- Closes the round assembly opening in the underside of a robot arm's cast base, and keeps dust from the cables and boards inside.
- Opening: 226 mm diameter. Around it lies a machined recess, 269 mm in diameter and 6 mm deep.
- Six M5 threads on a 248 mm circle, evenly spaced, the first at 30° from the arm's forward direction.
- The base is then bolted flat against a steel pad, so neither cover nor screw heads may stand above the recess.
- No load besides its screws. Opened only when the arm is off its pad.
- Needed: 120 a year.

Height is the tight limit. A button-head M5 screw is 2.75 mm high, so 2 mm sheet brings the stack to 4.75 mm and leaves 1.25 mm below the pad.

The cover is a plain disc of 268 mm, half a millimetre clear of the recess all round. It overlaps the opening by 21 mm, a wide enough land for flange sealant. A gasket would add height and gain nothing on a joint that is seldom opened.

Six holes of 5.5 mm on the 248 mm circle give each M5 screw 0.5 mm of play, enough for a cast part drilled in one setting. DC01 sheet is sufficient, as nothing loads the cover. A laser cuts outline and holes together, and there is no bend.

CAD program (FreeCAD, mm):

```python
"""Hatch cover."""

import math

import FreeCAD as App
import Part
from FreeCAD import Vector


def polar(r, angle, centre=(0, 0)):
    return (centre[0] + r * math.cos(math.radians(angle)), centre[1] + r * math.sin(math.radians(angle)))


def ring(d, count, first=0, centre=(0, 0)):
    return [polar(d / 2, first + 360 * k / count, centre) for k in range(count)]


CLEARANCE = {3: 3.4, 4: 4.5, 5: 5.5, 6: 6.6, 8: 9, 10: 11, 12: 13.5, 16: 18, 20: 22}
HATCH_COVER_D = 268
HATCH_SCREWS = ring(248, 6, 30)
THICKNESS = 2


def holes(d, points):
    return [Part.makeCylinder(d / 2, THICKNESS + 2, Vector(x, y, -1)) for x, y in points]


cover = Part.makeCylinder(HATCH_COVER_D / 2, THICKNESS)
cover = cover.cut(holes(CLEARANCE[5], HATCH_SCREWS))

result = cover
Part.show(result)
```
